The light arm of a coil turnstile has a thick bar, the keel, as its floor. The keel runs inward over the turning deck but lies 20 mm above it. This part carries the keel on the deck. Radii are from the slewing axis.

- Room: 100 wide between the arm's two walls, and 20 high between deck and keel.
- A hub web closes the inner end at radius 310. The walls' feet end at radius 705 and the deck at 720.
- One M20 bolt of the slewing ring sits in the deck at radius 411, on the arm's centreline. Its washer is 37 across, its head reaches 21 above the deck, and it is fitted and retightened from above.
- The arm carries 26.7 kN at radius 1,555.
- The part goes in before the keel and stays for the machine's life.
- Ten are needed a year.

Width and height are given, so what remains is the length and a way through for the bolt. A sawn piece of 100 × 20 flat bar does it, in S355, which welds readily to the deck.

It runs from the hub web to radius 690, 380 long. That supports the keel almost to the walls' feet, yet leaves 15 mm between the walls for a fillet weld across the end before the keel covers it.

If the arm pivoted at the hub web and rested on the outer end alone, that end would take 26.7 kN × 1,245 / 380 = 87 kN. Spread over the last 20 mm, this is 44 N/mm², so plain bar is ample.

The bolt stands in a 42 mm well, 2.5 clear of its washer all round. The well is drilled in the loose bar. Once the head is welded, a 42 mm drill would have to run its point 13 mm into the deck to clear the bar, and would spoil the washer's seat. The weld may draw the bar outward by a millimetre or less, which the 2.5 takes up.

The part in OpenSCAD (millimetres):

```openscad
// Packer. x runs outward along the arm from the hub web's face, which is at radius 310; z = 0 is the deck's top.

$fn = 96;

HUB_R = 310;
LIGHT_CHANNEL = 100;
LIGHT_FLOOR = 80;
KEEL_T = 60;
PACKER_R = 690;
PACKER_T = LIGHT_FLOOR - KEEL_T;
INNER_PCD = 822;
WELL_D = 42;
BOLT_WELL = [INNER_PCD / 2 - HUB_R, 0];
length = PACKER_R - HUB_R;
height = PACKER_T;
eps = 0.01;

module plate() {
    difference() {
        translate([0, -LIGHT_CHANNEL / 2, 0])
            cube([length, LIGHT_CHANNEL, height]);
        translate([BOLT_WELL[0], BOLT_WELL[1], -eps])
            cylinder(d = WELL_D, h = height + 2 * eps);
    }
}

plate();
```
